Your piece closes the left flank of a cleaning robot between chassis and wheel, and carries its side sensors. It meets splashes and the odd knock. 800 a year, visible, in the covers' grey.

Measured in mm, x left from the centre line, y rearward from the drive axle, z from the floor:
- It rests on the chassis plate, top at z 280, outer edge at x 262 for most of its length. Four M4 screws come up through 4.5 mm holes in the plate at x 255, y −535, −330, −125 and 80.
- The body above begins at z 287, and must lift off freely.
- Neighbouring skirts end at y −556 in front and begin at y 168 behind.
- The drive wheel, 200 across, turns about y 0, z 100, and reaches x 288.
- Stay inside x 300, so that the bumper touches first.
- Two ultrasonic sensors at y −304 and −15 and a turn lamp at y 65, all at z 247, snap into 20 mm holes in walls about 3.5 thick.

A thin wall with a flange along its top is all that is needed. Injection moulding in ABS gives the visible face, the exact wall for the snap-in sensors and the flange in one shot. The tool is dear for 800 a year, but a formed sheet would need its ends and flange trimmed each time.

The wall is 3.5 mm throughout. The flange lies on the chassis plate and laps its edge by 16 mm, with four 5.5 mm holes for pressed-in M4 nuts. Its top at z 283.5 leaves 3.5 mm under the body, and 2 mm over the nuts, whose flanges stand 1.5 mm high. The inside corner has a radius of 1.8 mm, half the wall.

The wall leans out by 2 % towards the floor, which is its draft for an upward pull. The two ends draw in by about 0.8 mm towards the floor, so the lower half of the mould forms them without slides. Over the wheel the hem lies at about z 216, 16 mm above the tyre; ahead of it the hem drops to 158. The sensor holes are drilled afterwards, which saves three slides. The four nut holes are drilled then too, in a jig with the plate's spacing of 205 mm. Moulded, they could miss the screws: ABS shrinks by 0.4 to 0.7 %, so the 615 mm between the outer two may come out 0.9 mm long or short, and the plate's holes take up only 0.5 mm.

The part in FreeCAD (millimetres):

```python
"""Left skirt."""

import math
import FreeCAD as App
import Part
from FreeCAD import Vector

WALL = 3.5  # moulded covers
COVE_R = 1.8  # in the inside corner under the flange: half the wall
CHASSIS_Z = 280  # top of the chassis plate
SKIRT_LEAN = 0.02
SIDE_SKIRT_TOP = CHASSIS_Z + WALL
SIDE_PLAN = [(290, -600), (288, -532, 20), (269, -455, 20), (291, -394, 20), (288, -254, 20), (273, -212, 8), (284, -197, 8),
             (275, 106, 8), (265, 122, 8), (269, 148, 15), (234, 216, 40), (0, 228, 2000)]
SIDE_HEM = [(-553, 300), (-552, 221), (-300, 223, 60), (-215, 206, 80), (-134, 158, 12), (-104, 158, 6), (-62, 215, 70), (166, 219), (167, 300)]
SKIRT_LEDGE = [(246, -620), (246, 140, 20), (205, 199, 20), (0, 199)]  # inner edge of the flange that lies on the chassis
SIDE_SCREWS = [(255, y) for y in range(-535, 81, 205)]
SONAR_Z = 243
STEM_D = 20
INSERT_D = 5.5


def inset(corners, t):
    """The same corners, t further inside."""
    spots = [Vector(c[0], c[1], 0) for c in corners]
    hand = math.copysign(1, sum(a.cross(b).z for a, b in zip(spots, spots[1:] + spots[:1])))
    moved = []
    for i, corner in enumerate(corners):
        a, b = (spots[i] - spots[i - 1]).normalize(), (spots[(i + 1) % len(spots)] - spots[i]).normalize()
        spot = spots[i] + Vector(-a.y - b.y, a.x + b.x, 0) * (hand * t / (1 + a.dot(b)))
        radius = max(corner[2] - t * hand * math.copysign(1, a.cross(b).z), 0.6) if len(corner) > 2 else 0
        moved.append((spot.x, spot.y, radius) if radius else (spot.x, spot.y))
    return moved


def outline(corners, z):
    """A closed wire through the corners at height z, each rounded to its radius."""
    spots, runs, edges = [Vector(c[0], c[1], z) for c in corners], [], []
    for i, (corner, spot) in enumerate(zip(corners, spots)):
        if len(corner) == 2:
            runs.append((spot,))
            continue
        a, b = (spots[i - 1] - spot).normalize(), (spots[(i + 1) % len(spots)] - spot).normalize()
        half, radius = a.getAngle(b) / 2, corner[2]
        back, crown = radius / math.tan(half), radius / math.sin(half) - radius
        runs.append((spot + a * back, spot + (a + b).normalize() * crown, spot + b * back))
    for run, following in zip(runs, runs[1:] + runs[:1]):
        if len(run) == 3:
            edges.append(Part.Arc(*run).toShape())
        if (following[0] - run[-1]).Length > 1e-6:
            edges.append(Part.makeLine(run[-1], following[0]))
    return Part.Wire(edges)


def prism(corners, start, end):
    return Part.Face(outline(corners, start)).extrude(Vector(0, 0, end - start))


def tapered(corners, start, end, t):
    """A prism that is t smaller all round at its end."""
    return Part.makeLoft([outline(corners, start), outline(inset(corners, t), end)], True, True)


def whole(half):
    """A plan from its left half, which ends on the centre line."""
    return half[:-1] + half[-1:] * (len(half[-1]) > 2) + [(-c[0], *c[1:]) for c in half[-2::-1]]


def rod(d, start, end):
    way = end - start
    return Part.makeCylinder(d / 2, way.Length, start, way)


def seat(y, z):
    """The point on the skirt's outer face at y and z, and the normal there."""
    a, b = next((a, b) for a, b in zip(SIDE_PLAN, SIDE_PLAN[1:]) if a[1] < y < b[1])
    out = Vector(b[1] - a[1], a[0] - b[0], 0).normalize()
    x = a[0] + (SKIRT_LEAN * (SIDE_SKIRT_TOP - z) - out.y * (y - a[1])) / out.x
    return Vector(x, y, z), Vector(out.x, out.y, SKIRT_LEAN).normalize()


def bores(holes):
    """Cutters for holes given as ((mouth, normal), diameter, depth)."""
    return [rod(d, spot + normal * 2, spot - normal * depth) for (spot, normal), d, depth in holes]


def rear_skirt_form(t=0):
    top, floor = SIDE_SKIRT_TOP - t, 150 - t
    return tapered(inset(whole(SIDE_PLAN), t), top, floor, -(top - floor) * SKIRT_LEAN)


SIDE_SONARS = [seat(-304, SONAR_Z + 4), seat(-15, SONAR_Z + 4)]
SIDE_LAMPS = [seat(65, SONAR_Z + 4)]


def side_skirt_mould():
    # the hem is drawn in XY, then turned so that its x runs along y and its y along z
    hem = prism(SIDE_HEM, 0, 350).rotated(Vector(0, 0, 0), Vector(1, 1, 1), 120)
    opening = prism(whole(SKIRT_LEDGE), 270, SIDE_SKIRT_TOP + 3)
    room = rear_skirt_form(WALL)
    room = room.makeFillet(COVE_R, [e for e in room.Edges if e.CenterOfMass.z > CHASSIS_Z - 1])
    return rear_skirt_form().common(hem).cut(room).cut(opening)


def side_skirt_holes():
    """Drilled after moulding; the nuts' holes in a jig, as shrinkage would put them out."""
    nut_holes = [((Vector(x, y, SIDE_SKIRT_TOP), Vector(0, 0, 1)), INSERT_D, 6) for x, y in SIDE_SCREWS]
    return [(at, STEM_D, 6) for at in SIDE_SONARS + SIDE_LAMPS] + nut_holes


result = side_skirt_mould()
for cutter in bores(side_skirt_holes()):
    result = result.cut(cutter)
result = result.removeSplitter()
Part.show(result)
```
